Design the cover that holds and protects the angle sensor of a free hinge on a hand exoskeleton. It is used indoors, and twenty a year are needed.

Origin on the hinge's axis, y along it; mm.

- It stands on a flat face at y = −7, 14 high, which runs from x = −15 to 6.5. Two 2 mm dowels at (−9, ±4) stand out by 2; pilot holes for 1.6 screws are at (−12, ±4).
- The hinge pin's head, 5.6 in diameter, turns on the axis and carries a magnet that ends at y = −9.4.
- Sensor board: 11 along x, 10 along z, 1 thick, with its chip face at y = −10.9. Half-round notches at x = ±5.5 take 1.6 screws from the chip's side.
- Plugs leave the board's back toward +z and −z, centred on y = −12.8. They need openings of 7 × 2.2, and finished leads must go in without removing a plug.
- Rubber is cast round each lead at the wall, and must hold against a pull.
- A keeper is bonded in between board and hinge.

The sensor must stay centred on the magnet, so the cover takes its place from the two dowels and not from its screws. It is an ABS print, made on its roof with the pocket up. The dowel holes are then reamed in a jig that stands in the board's own pocket, which ties board and dowels together.

The body is 16.5 × 14 mm and 9 mm deep. Inside, a ledge at each end of the pocket takes the board and its two short screws, with the chip toward the magnet. The roof is 2.1 mm thick.

A 7 mm wide notch runs through the upper and lower walls from the roof to the open face, so a lead with its plugs on is simply laid in; the keeper closes the notch behind it. At the lead's level each notch widens inward from 7 to 8 mm over 1.5 mm. Rubber cast in this dovetail can't be pulled out. A 4 mm flange reaches back to the dowels and carries both cover screws.

The model, in CadQuery:

```python
"""Hinge cover. Stands on the hinge's two dowels. The board is screwed to a ledge at each end of its pocket, and its leads leave through a notch above and below."""

import cadquery as cq

SLIP = 0.15  # a side, in printed sockets
MAGNET_H = 1.5
MAGNET_SEAT = 1
DOWEL_D = 2
DOWEL_LEAD = 0.2
DOWEL_HOLE = DOWEL_D + 0.03  # slides onto the hinge's dowels, dry: retaining compound cracks ABS
SMALL_PILOT = 1.25
SMALL_CLEAR = 1.8
SMALL_HEAD_ROOM = 3.3
SEAT_SCREW_L = 4
HINGE_W = 14
HINGE_H = 14
HINGE_BACK = 15
HINGE_R = 2.5
CHEEK_DOWELS = [(-9, -4), (-9, 4)]
CHEEK_DOWEL_HOLE_L = 2.5
COVER_L, COVER_DEPTH = 16.5, 9
COVER_SCREWS, COVER_FLANGE_T = [(-12, -4), (-12, 4)], 4
ENCODER_W, ENCODER_L, ENCODER_T, ENCODER_EDGE = 11, 10, 1, 0.7
CHIP_ROOM = 1.5  # magnet to board: the chip and its air gap
ENCODER_SCREWS = [(-ENCODER_W / 2, 0), (ENCODER_W / 2, 0)]  # in a half-round notch of each short edge
SOCKET_H = 1.75
PLUG_WINDOW_W, PLUG_WINDOW_H = 7, 2.2  # lets a plug through a wall
LEAD_LEVEL = ENCODER_T + SOCKET_H / 2  # a lead's middle over the chip's side of its board
WINDOW_HEAD = LEAD_LEVEL + PLUG_WINDOW_H / 2
BOOT_ROOT = 1.5
BOOT_KEY_W = 8
CUP_H = 1.9
MAGNET_PROUD = MAGNET_H - MAGNET_SEAT
HINGE_BOARD = HINGE_W / 2 + CUP_H + MAGNET_PROUD + CHIP_ROOM


def plate(x, length, depth):
    """A rounded plate from the hinge's face along -Y, centred on x."""
    return (
        cq.Workplane("XZ", origin=(x, face, 0))
        .rect(length, HINGE_H)
        .extrude(depth)
        .edges("|Y")
        .fillet(HINGE_R)
    )


def pocket(width, height, floor):
    """A box from the hinge's face down to a floor."""
    return cq.Workplane("XZ", origin=(0, face, 0)).rect(width, height).extrude(face - floor)


def pins(points, y, d, length):
    """Cylinders from y along -Y, at points in x and z."""
    return cq.Workplane("XZ", origin=(0, y, 0)).pushPoints(points).circle(d / 2).extrude(length)


def dowel_hole(x, z):
    """A hole from the hinge's face along -Y, with a lead-in at its mouth and a drill's point."""
    r = DOWEL_HOLE / 2
    return (
        cq.Workplane("XY", origin=(x, face, z))
        .polyline([
            (0, 0),
            (r + DOWEL_LEAD, 0),
            (r, -DOWEL_LEAD),
            (r, -CHEEK_DOWEL_HOLE_L),
            (0, -CHEEK_DOWEL_HOLE_L - 0.3 * DOWEL_HOLE),
        ])
        .close()
        .revolve(360, (0, 0, 0), (0, 1, 0))
    )


def keyed_window(way):
    """The dovetail behind a lead's window."""
    outside, root = way * HINGE_H / 2, way * (HINGE_H / 2 - BOOT_ROOT)
    return (
        cq.Workplane("XZ", origin=(0, -HINGE_BOARD - LEAD_LEVEL, 0))
        .polyline([
            (-BOOT_KEY_W / 2, root),
            (BOOT_KEY_W / 2, root),
            (PLUG_WINDOW_W / 2, outside),
            (-PLUG_WINDOW_W / 2, outside),
        ])
        .close()
        .extrude(PLUG_WINDOW_H / 2, both=True)
    )


face, ledge, roof = -HINGE_W / 2, -HINGE_BOARD - ENCODER_T, -HINGE_BOARD - WINDOW_HEAD
cover = (
    plate(0, COVER_L, COVER_DEPTH)
    .union(plate(-HINGE_BACK / 2, HINGE_BACK, COVER_FLANGE_T))
    .cut(pocket(ENCODER_W - 2 * ENCODER_EDGE, ENCODER_L + 2 * SLIP, roof))
    .union(pins(ENCODER_SCREWS, ledge, SMALL_HEAD_ROOM, ledge - roof))
    .cut(pins(ENCODER_SCREWS, ledge, SMALL_PILOT, SEAT_SCREW_L - ENCODER_T + 0.4))
    .cut(pins(ENCODER_SCREWS, face, SMALL_HEAD_ROOM, face - ledge))
    .cut(pocket(ENCODER_W + 2 * SLIP, ENCODER_L + 2 * SLIP, ledge))
    .cut(pocket(PLUG_WINDOW_W, HINGE_H, roof))
)
for way in (-1, 1):
    cover = cover.cut(keyed_window(way))
for x, z in CHEEK_DOWELS:
    cover = cover.cut(dowel_hole(x, z))
cover = cover.cut(pins(COVER_SCREWS, face, SMALL_CLEAR, COVER_FLANGE_T))

result = cover
```
